Three a year are needed of this link body, which joins a universal joint to the wrist hinge under a manipulator's platform. The joint's centre is the datum, X runs along the link, and both hinge axes lie along Z.

- Joint end: two cheeks with inner faces at Z = ±21. Their feet are 32 mm wide and end at X = 52. Each takes M3 screws at X = 47, Y = ±3.5, and 5 mm dowels at X = 47, Y = ±10.5.
- The joint's other parts sweep a 38.5 mm radius.
- Wrist end: hinge at X = 135, cheeks with inner faces at Z = ±8.5. M3 screws at X = 95 and 103, Y = ±6; 5 mm dowels at X = 89.5 and 108.5 go through the link and end in a blind hole in each cheek.
- Between those cheeks a 15 mm radius nose swings about the wrist axis.
- Load: 40 N m of twist about X, either way, when the leg's swivel drive gives its gear's peak of 28 N m. The cheeks must line up without hand fitting.

Two pairs of cheeks at different spacings call for a T: a wide web for the joint and a narrower bar for the wrist. I mill both from one piece of 6061-T6, so no joint lies between web and bar.

The web runs from X = 42 to 52, which clears the sweeping parts by 3.5 mm and leaves 2.5 mm of metal on each side of a 5 mm dowel. The bar is 20 x 17 mm, and 40 N m twists it with about 32 MPa in the plain section. It stops at X = 113, 7 mm short of the swinging nose. Fillets of 4.5 mm join web and bar on the faces at Z = ±8.5; at the bar's sides, Y = ±10, the corner is square.

Dowels carry the twist, so their holes are reamed 0.01 mm under for a press fit. Those in the web are blind, 11 mm deep, with a small drilled pocket below for trapped air. The web's second end is probed from the first, so that its cheeks line up.

CAD program (build123d, mm):

```python
"""Upper stem."""

from build123d import *

UPPER_L = 135
PITCH = {2.5: 0.45, 3: 0.5, 4: 0.7, 5: 0.8, 6: 1, 12: 1, 16: 1.5}
CORE = {2.5: 2.05, 3: 2.5, 4: 3.3, 5: 4.2, 6: 5, 16: 14.5}
LEAD_IN = 0.3
DOWEL_TIGHT = 0.01  # off the H7 holes that a link's m6 dowels are pressed into: 0.002 to 0.022 tight
REAM_SHORT, DOWEL_NOSE = 0.5, 0.4  # a reamer stops so far above a flat-drilled floor; a dowel's chamfer goes so far past the step that it leaves
BAR_T = 17
BAR_W = 20
BAR_END = 22
CHEEK_SCREWS = [(x, y) for x in (32, 40) for y in (-6, 6)]
LINK_DOWEL_D = 5  # the dowels carry a leg's couple across each cheek's joint, and the screws only hold it shut
CHEEK_DOWELS = [(26.5, 0), (45.5, 0)]
FORK_PLAY = 3
FORK_L = 52
WEB_W, WEB_T, WEB_FILLET, WEB_THREAD = 32, 10, 4.5, 8
FORK_PITCH = 7  # of the row in a fork cheek's foot: dowel, two screws, dowel
FORK_DOWEL_DEPTH = 11
AIR_POCKET = (2.5, 18)  # drilled on under each of them, for the air that it pushes ahead
CROSS_D = 36
UPPER_GAP = CROSS_D + 2 * FORK_PLAY
DOWN = (Align.CENTER, Align.CENTER, Align.MAX)
FORK_SCREWS, FORK_DOWELS = ([(FORK_L - WEB_T / 2, s * k * FORK_PITCH) for s in (-1, 1)] for k in (0.5, 1.5))


def bore(d, depth):
    Cylinder(d / 2, depth, align=DOWN, mode=Mode.SUBTRACT)


def lead_in(d):
    Cone(d / 2, d / 2 + LEAD_IN, LEAD_IN, align=DOWN, mode=Mode.SUBTRACT)


def seat(d, depth):
    """An H7 bore with its lead-in."""
    bore(d, depth)
    lead_in(d)


def blind_seat(d, depth):
    """Reamed over a flat-drilled floor; a dowel's end stops at that depth."""
    seat(d, depth - DOWEL_NOSE)
    bore(round(d - 0.2, 1), depth - DOWEL_NOSE + REAM_SHORT)


def drill_depth(m, thread):
    return thread + 3 * PITCH[m]


def tapped(m, thread):
    """A blind thread, and the core hole under it."""
    bore(m, thread)
    bore(CORE[m], drill_depth(m, thread))


def on(plane, points):
    return Locations(*[plane.location * Pos(x, y) for x, y in points])


def top(z):
    return Plane.XY.offset(z)


def under(z=0):
    """Looking up at a face; Y runs the other way."""
    return Plane(origin=(0, 0, z), x_dir=(1, 0, 0), z_dir=(0, 0, -1))


def at_x(vertices, x):
    return [v for v in vertices if abs(v.X - x) < 0.01]


def from_end(length, points):
    return [(length - x, y) for x, y in points]


def cheek_fixing(length):
    """Four M3 and two dowels, through a bar, for the cheeks of a hinge at that length."""
    with on(top(BAR_T / 2), from_end(length, CHEEK_SCREWS)):
        bore(3, BAR_T)
    with on(top(BAR_T / 2), from_end(length, CHEEK_DOWELS)):
        seat(LINK_DOWEL_D - DOWEL_TIGHT, BAR_T)


def stem_outline(end, thickness, gap):
    """A fork's web and the bar behind it, seen across the hinges; the cross's centre is the origin."""
    with BuildSketch() as outline:
        with Locations((FORK_L, 0)):
            Rectangle(WEB_T, gap, align=(Align.MAX, Align.CENTER))
            Rectangle(end - FORK_L, thickness, align=(Align.MIN, Align.CENTER))
        fillet([v for v in at_x(outline.vertices(), FORK_L) if abs(v.Y) < gap / 2 - 1], WEB_FILLET)
    return outline.sketch


def stem(end, thickness, gap):
    extrude(Plane.XZ * stem_outline(end, thickness, gap), BAR_W / 2, both=True)
    with Locations((FORK_L - WEB_T / 2, 0, 0)):
        Box(WEB_T, WEB_W, gap)
    for face in (top(gap / 2), under(-gap / 2)):
        with on(face, FORK_SCREWS):
            tapped(3, WEB_THREAD)
        with on(face, FORK_DOWELS):
            blind_seat(LINK_DOWEL_D - DOWEL_TIGHT, FORK_DOWEL_DEPTH)
            bore(*AIR_POCKET)


with BuildPart() as link:
    stem(UPPER_L - BAR_END, BAR_T, UPPER_GAP)
    cheek_fixing(UPPER_L)

result = link.part
```
